- A needle valve for oil needs a moving check element in its nose. It blocks four bypass holes in normal flow and uncovers them when tank oil flows back to refill an empty pump line.
- Datum: the flat, hardened seat at the inner end of a 10 mm bore. The 2 mm holes lie on a 6.6 mm circle round a central 2.3 mm metering orifice.
- When the valve is shut, its needle reaches through the orifice to 2.7 mm past the seat. The tip tapers from 1.7 mm at the seat to 1 mm at its end.
- A washer with a 4.3 mm hole faces the seat, 10.2 mm away. Most of the oil enters and leaves through that hole.
- Return spring, standing on the washer: 7.5 mm outside, 6.3 mm inside, 8.7 mm free length, 1 N/mm.
- Opening starts at about 2 bar.
- Normal flow presses the element on its seat with up to 315 bar and must still reach the orifice freely.
- Mineral oil at 10 to 70 °C, cleanliness ISO 4406 18/16/13.
- Quantity: 500 a year.

A flat ring can cover all four holes at once and still let the metered oil through its middle. It is turned from 16MnCr5 and case-hardened, because 315 bar presses it onto the hole edges with 12.6 mm² × 31.5 MPa = 400 N. The sealing face and rim are then ground.

The 3.5 mm bore has 2.3 times the orifice's area, so the needle still governs the flow, and it clears the needle's tip by 0.9 mm all round. It leaves 0.55 mm of sealing face inside the holes; outside them there is 0.45 mm.

The flange is 9.9 mm across and 4 mm thick, which limits its tilt in the 10 mm bore to about 1.5°. That thickness also leaves the spring 6.2 mm long: 2.5 mm × 1 N/mm = 2.5 N, and over 12.6 mm² this gives 2 bar. A vented tank cannot open it alone, as even into a vacuum it pushes with only 1 bar. The pump line refills only while returning oil keeps the tank line more than 2 bar above it, so the tank line needs a back-pressure valve of about 3 bar.

A 6 mm stem keeps the spring central and meets the washer after 1 mm of travel. The gap round the bore is then 11 mm², more than the bore's own 9.6 mm², so a longer stroke would gain little.

CAD program (OpenSCAD, mm):

```openscad
// Check ring.

$fn = 96;

CHECK_SEAT_Z = -20;
CLIP_Z = -32;
CLIP_T = 1;
CHECK_D = 9.9;
CHECK_FLANGE = 4;
CHECK_STEM_D = 6;
CHECK_HOLE = 3.5;
CHECK_STROKE = 1;
WASHER_T = 0.8;
WASHER_TOP = CLIP_Z + CLIP_T + WASHER_T;
CHECK_LENGTH = CHECK_SEAT_Z - WASHER_TOP - CHECK_STROKE;

// [diameter, z], from the bottom up
CHECK_OUT = [
    [CHECK_STEM_D - 0.6, -CHECK_LENGTH],
    [CHECK_STEM_D, 0.3 - CHECK_LENGTH],
    [CHECK_STEM_D, -CHECK_FLANGE],
    [CHECK_D, -CHECK_FLANGE],
    [CHECK_D, -0.2],
    [CHECK_D - 0.4, 0]
];
// [diameter, z], from the top down
CHECK_IN = [
    [CHECK_HOLE, 0],
    [CHECK_HOLE, -CHECK_LENGTH]
];

// The half section of a turned piece, to revolve about z.
module section(outside, inside) {
    polygon([for (p = concat(outside, inside)) [p[0] / 2, p[1]]]);
}

rotate_extrude()
    section(CHECK_OUT, CHECK_IN);
```
